- Joins a drone's motor to its arm and houses the speed controller. 480 a year.
- Datum: motor axis (x = 0) and arm axis (z = 0); the arm lies towards −x.
- Arm tube: 40 mm across, ending at x −48.5, with a 4 mm dowel hole underneath at x −70. A separate cap clamps it from above with M4 screws at x −90 and −79, y ±29; its face is at z 0.5.
- Motor base: a disc 86.9 mm across, underside at z 5, with M3 threads at 45° on a 37.5 mm radius. The spinning bell, 92 mm across, starts at z 12.
- Controller: a ring 62 mm outside, 28 mm inside, 14 mm high, plus an 8 mm socket.
- A nozzle stem, 26 mm across, hangs below on two M3 screws at y ±9.5.
- A 16 x 8 mm plug must pass from the tube.
- Cooling air must enter from below.
- Loads: 147 N upward, 5.3 N m about the motor axis.

One piece of 6061, milled from solid, joins a round pod to the lower half of a tube clamp. This keeps thrust, torque and the nozzle off any extra joint.

The pod is 92 mm across, like the bell, with 2.5 mm walls and floor, thinning to 1.5 mm where they meet under the 5 mm outer round. Its 87 mm bore centres the motor base, and the rim stops 1 mm below the bell. Four lobes inside guide long screws from below into the base.

A boss rises 9.5 mm from the floor into the controller's hole and gives the stem's screws 7 mm of thread. Twelve 8 mm air holes lie outside the controller's edge, 600 mm² in all. A 20 mm hole passes the plug.

The clamp is 49 mm long with a 3.5 mm wall. Thrust bends its root with 147 × 0.047 = 6.9 N m, about 9 MPa in the half shell. Its face lies 0.5 mm below the tube's axis, so the cap grips before the halves meet. A dowel hole fixes the angle.

CAD program (FreeCAD, mm):

```python
"""Motor mount."""

import math

import FreeCAD as App
import Part
from FreeCAD import Vector

PITCH = {3: 0.5, 4: 0.7, 5: 0.8, 6: 1.0, 8: 1.25}
CLEAR = {3: 3.4, 4: 4.5, 5: 5.5, 6: 6.6}
TUBE_D = 40
CLOCK_SEAT = 3.97
POD_D, POD_BOTTOM, POD_TOP, POD_ROUND, POD_WALL = 92, -26, 11, 5, 2.5
SHOULDER_X, NECK_L, NECK_D, NECK_FILLET, CLAMP_GAP = -47, 49, 47, 5.2, 0.5
NECK_END = SHOULDER_X - NECK_L
POD_DOWEL_X = -70
CLAMP_SCREWS = [-90, -79]
CLAMP_Y = 29
CLAMP_EAR_R = 5
MOUNT_EAR_T = 9.5
BLEND_R = 6.2
POD_BORE = POD_D - 2 * POD_WALL
LOBE_R, BASE_SCREW_R, BASE_HEAD_D, BASE_HEAD_DEPTH = 5, 37.5, 6.2, 5.5
STEM_BOSS_TOP, STEM_SCREWS, STEM_TAP = -14, [(0, -9.5), (0, 9.5)], 7
LEAD_WAY_D, LEAD_WAY_Z = 20, -7  # an XT60 passes it
INLET_D, INLET_R, INLET_STEP = 8, 37, 17  # cooling air comes in through the pod's floor, passes the controller, the base and the windings
BASE_Z = 5
STEM_D = 26


def polar(r, angle):
    return r * math.cos(math.radians(angle)), r * math.sin(math.radians(angle))


def drilled_depth(d, depth):
    return depth + 3 * PITCH[d]


def tapped_hole(part, at, along, d, depth):
    """A blind thread, and the tap drill's hole below it."""
    part = plain_hole(part, at, along, d, depth)
    return plain_hole(part, at, along, round(d - PITCH[d], 1), drilled_depth(d, depth))


def plain_hole(part, at, along, d, depth):
    return part.cut(post(at, along, d, depth))


def post(at, along, d, length):
    return Part.makeCylinder(d / 2, length, Vector(*at), Vector(*along))


def near(solid, points):
    """The solid's upright edges that stand at the points."""
    return [e for e in solid.Edges if any(math.dist((e.CenterOfMass.x, e.CenterOfMass.y), p) < 0.01 for p in points)]


def arc(start, middle, end):
    return Part.Arc(start, middle, end).toShape()


def line(start, end):
    return Part.LineSegment(start, end).toShape()


def short_arc(centre, start, end):
    """The shorter arc about the centre."""
    toward = (start - centre) + (end - centre)
    middle = centre + toward * ((start - centre).Length / toward.Length)
    return arc(start, middle, end)


BASE_SCREWS = [polar(BASE_SCREW_R, 45 + 90 * k) for k in range(4)]
INLETS = [polar(INLET_R, 90 * k + s * INLET_STEP) for k in range(4) for s in (-1, 0, 1)]
CLAMP_HOLES = [(x, s * CLAMP_Y) for x in CLAMP_SCREWS for s in (-1, 1)]
CLAMP_W = 2 * (CLAMP_Y + CLAMP_EAR_R)
FLANK_ANGLE = math.degrees(math.atan2(NECK_D / 2, -SHOULDER_X) + math.acos(POD_D / 2 / math.hypot(SHOULDER_X, NECK_D / 2)))


def neck_plan():
    """The tube clamp from above, with its screw ears, as a block below z = 0."""
    ear_to = CLAMP_SCREWS[1] + CLAMP_EAR_R + 1
    neck = Part.makeBox(NECK_L, NECK_D, -POD_BOTTOM, Vector(NECK_END, -NECK_D / 2, POD_BOTTOM))
    ears = Part.makeBox(ear_to - NECK_END, CLAMP_W, -POD_BOTTOM, Vector(NECK_END, -CLAMP_W / 2, POD_BOTTOM))
    plan = neck.fuse(ears).removeSplitter()
    plan = plan.makeFillet(BLEND_R, near(plan, [(ear_to, s * NECK_D / 2) for s in (-1, 1)]))
    return plan.makeFillet(4, near(plan, [(x, s * CLAMP_W / 2) for x in (NECK_END, ear_to) for s in (-1, 1)]))


def pod_plan():
    """A drop whose flanks run from the round pod toward the tube."""
    x, y = polar(POD_D / 2, 180 - FLANK_ANGLE)
    right, left = Vector(x, -y, 0), Vector(x, y, 0)
    tip = Vector(-POD_D / 2 / math.cos(math.radians(FLANK_ANGLE)), 0, 0)
    return Part.Face(Part.Wire([arc(right, Vector(POD_D / 2, 0, 0), left), line(left, tip), line(tip, right)]))


def pod_cavity():
    """The controller's room, between the four screw lobes."""
    blend = LOBE_R + 0.2
    reach, apart = POD_BORE / 2 - blend, LOBE_R + blend
    spread = math.degrees(math.acos((reach**2 + BASE_SCREW_R**2 - apart**2) / (2 * reach * BASE_SCREW_R)))
    edges = []
    for k, screw in enumerate(BASE_SCREWS):
        middle = 45 + 90 * k
        lobe = Vector(*screw)
        ways = [middle + s * spread for s in (-1, 1)]
        centres = [Vector(*polar(reach, way)) for way in ways]
        on_bore = [Vector(*polar(POD_BORE / 2, way)) for way in ways]
        on_lobe = [lobe + (c - lobe) * (LOBE_R / apart) for c in centres]
        edges += [
            short_arc(centres[0], on_bore[0], on_lobe[0]),
            arc(on_lobe[0], Vector(*polar(BASE_SCREW_R - LOBE_R, middle)), on_lobe[1]),
            short_arc(centres[1], on_lobe[1], on_bore[1]),
            arc(on_bore[1], Vector(*polar(POD_BORE / 2, middle + 45)), Vector(*polar(POD_BORE / 2, middle + 90 - spread))),
        ]
    return Part.Face(Part.Wire(edges))


def neck_section(ear, blend):
    """The lower half of the tube clamp, seen along the tube."""
    def at(y, z):
        return Vector(NECK_END, y, z)

    r = NECK_D / 2
    side = CLAMP_W / 2 + 1
    blend_z = -ear - blend
    blend_y = math.sqrt((r + blend) ** 2 - blend_z**2)
    round_y, round_z = blend_y * r / (r + blend), blend_z * r / (r + blend)
    tube_y = math.sqrt((TUBE_D / 2) ** 2 - CLAMP_GAP**2)
    return Part.Face(Part.Wire([
        line(at(tube_y, -CLAMP_GAP), at(side, -CLAMP_GAP)),
        line(at(side, -CLAMP_GAP), at(side, -ear)),
        line(at(side, -ear), at(blend_y, -ear)),
        short_arc(at(blend_y, blend_z), at(blend_y, -ear), at(round_y, round_z)),
        arc(at(round_y, round_z), at(0, -r), at(-round_y, round_z)),
        short_arc(at(-blend_y, blend_z), at(-round_y, round_z), at(-blend_y, -ear)),
        line(at(-blend_y, -ear), at(-side, -ear)),
        line(at(-side, -ear), at(-side, -CLAMP_GAP)),
        line(at(-side, -CLAMP_GAP), at(-tube_y, -CLAMP_GAP)),
        arc(at(-tube_y, -CLAMP_GAP), at(0, -TUBE_D / 2), at(tube_y, -CLAMP_GAP)),
    ]))


def make_motor_mount():
    neck = neck_section(MOUNT_EAR_T, NECK_FILLET).extrude(Vector(NECK_L, 0, 0))
    neck = neck.common(neck_plan())

    mount = pod_plan().extrude(Vector(0, 0, POD_TOP - POD_BOTTOM)).translated(Vector(0, 0, POD_BOTTOM))
    mount = mount.makeFillet(POD_ROUND, [e for e in mount.Edges if e.CenterOfMass.z < POD_BOTTOM + 0.01])
    mount = mount.cut(Part.makeBox(POD_D, POD_D, 2 * POD_D, Vector(SHOULDER_X - POD_D, -POD_D / 2, -POD_D)))
    mount = mount.fuse(neck).removeSplitter()
    mount = mount.cut(pod_cavity().extrude(Vector(0, 0, POD_D)).translated(Vector(0, 0, POD_BOTTOM + POD_WALL)))
    mount = plain_hole(mount, (0, 0, BASE_Z), (0, 0, 1), POD_BORE, POD_TOP)  # the motor base's pilot
    mount = mount.fuse(post((0, 0, POD_BOTTOM), (0, 0, 1), STEM_D, STEM_BOSS_TOP - POD_BOTTOM))
    for x, y in STEM_SCREWS:
        mount = tapped_hole(mount, (x, y, POD_BOTTOM), (0, 0, 1), 3, STEM_TAP)
    for x, y in INLETS:
        mount = plain_hole(mount, (x, y, POD_BOTTOM), (0, 0, 1), INLET_D, POD_WALL)
    mount = plain_hole(mount, (POD_DOWEL_X, 0, 0), (0, 0, -1), CLOCK_SEAT, NECK_D)
    mount = plain_hole(mount, (SHOULDER_X, 0, LEAD_WAY_Z), (1, 0, 0), LEAD_WAY_D, 3 * POD_WALL)
    for x, y in BASE_SCREWS:
        mount = plain_hole(mount, (x, y, POD_BOTTOM), (0, 0, 1), BASE_HEAD_D, BASE_HEAD_DEPTH)
        mount = plain_hole(mount, (x, y, POD_BOTTOM), (0, 0, 1), CLEAR[3], POD_D)
    for x, y in CLAMP_HOLES:
        mount = plain_hole(mount, (x, y, 0), (0, 0, -1), 4, NECK_D)
    return mount


result = make_motor_mount()
Part.show(result)
```
